In the mouth of a fire robot's nozzle sits a central body that shapes the water into a ring and sets the flow. That body is yours.

Distances run forward from the shoulder of the stem that carries it.

- Stem: stainless steel, 20 in diameter, with an M12 male thread reaching 22 beyond the shoulder. The first 3.5 of that is a thread relief, 9.4 in diameter.
- Barrel: bore 72, opening from there at 9 to 80 at its lip, at 17.
- Round the barrel slides a sleeve with a 96 bore. It turns the jet into fog, and the flow must not change when it moves.

The nozzle has to pass 80 L/s at 9 bar; reckon with a discharge coefficient of 0.92. Pressure may reach 12 bar. The water carries sand and sometimes foam or salt. 60 a year.

First the throat. At 9 bar water runs at 42.4 m/s, so 80 L/s needs 0.080 / (0.92 × 42.4) = about 2,050 mm². A 45° cone that starts at 21 mm diameter on the stem's shoulder passes the barrel's lip at 8.8 mm. On a mean diameter of 73.7 mm that is 2,040 mm², within 1 % of the need.

The cone ends at 72 mm. Inside the 96 sleeve this leaves a ring of 3,170 mm², half as much again as the throat, so the sleeve can move without changing the flow.

The water pushes on the cone with at most 1.2 MPa × 4,070 mm² = 4.9 kN, which pulls on the M12 thread. The tapped hole is blind and 30 deep, so no water leaks along the stem, and 18 mm of thread engages.

Nothing in the body's shape locks that thread, and the water would hurl out a body that worked loose. So it is set with medium thread locker and its activator, and tightened to 20 N m with a strap wrench before the sleeve goes on. That clamps it with 20 / (0.2 × 0.012) = 8.3 kN, more than the water's pull. The locker also keeps salt water out of the thread, where aluminium meets stainless steel.

It is round throughout, so it is turned from 6061-T6 bar. Hard anodising protects the cone from sand. The total length is 65 mm.

The model, in FreeCAD:

```python
"""Baffle. z points forward along the nozzle's axis; the stem's shoulder is at z = 335."""

import FreeCAD as App
import Part
from FreeCAD import Vector

LEAD = 1  # lead-in chamfer of turned pieces
BAFFLE_D, BAFFLE_ROOT, BAFFLE_AT, BAFFLE_TIP = 72, 21, 335, 400  # its 45 degree cone leaves a throat of 2,040 mm2 at the barrel's lip: 80 L/s at 9 bar


# Its M12 thread is set with medium thread locker and activator, and tightened to 20 N m
points = [
    (12 / 2 + LEAD, BAFFLE_AT),
    (12 / 2, BAFFLE_AT + LEAD),
    (12 / 2, BAFFLE_AT + 30),
    (0, BAFFLE_AT + 30),
    (0, BAFFLE_TIP),
    (BAFFLE_D / 2 - LEAD, BAFFLE_TIP),
    (BAFFLE_D / 2, BAFFLE_TIP - LEAD),
    (BAFFLE_D / 2, BAFFLE_AT + (BAFFLE_D - BAFFLE_ROOT) / 2),
    (BAFFLE_ROOT / 2, BAFFLE_AT),
]
profile = Part.makePolygon([Vector(x, 0, z) for x, z in [*points, points[0]]])
baffle = Part.Face(profile).revolve(Vector(0, 0, 0), Vector(0, 0, 1), 360)

result = baffle
Part.show(result)
```
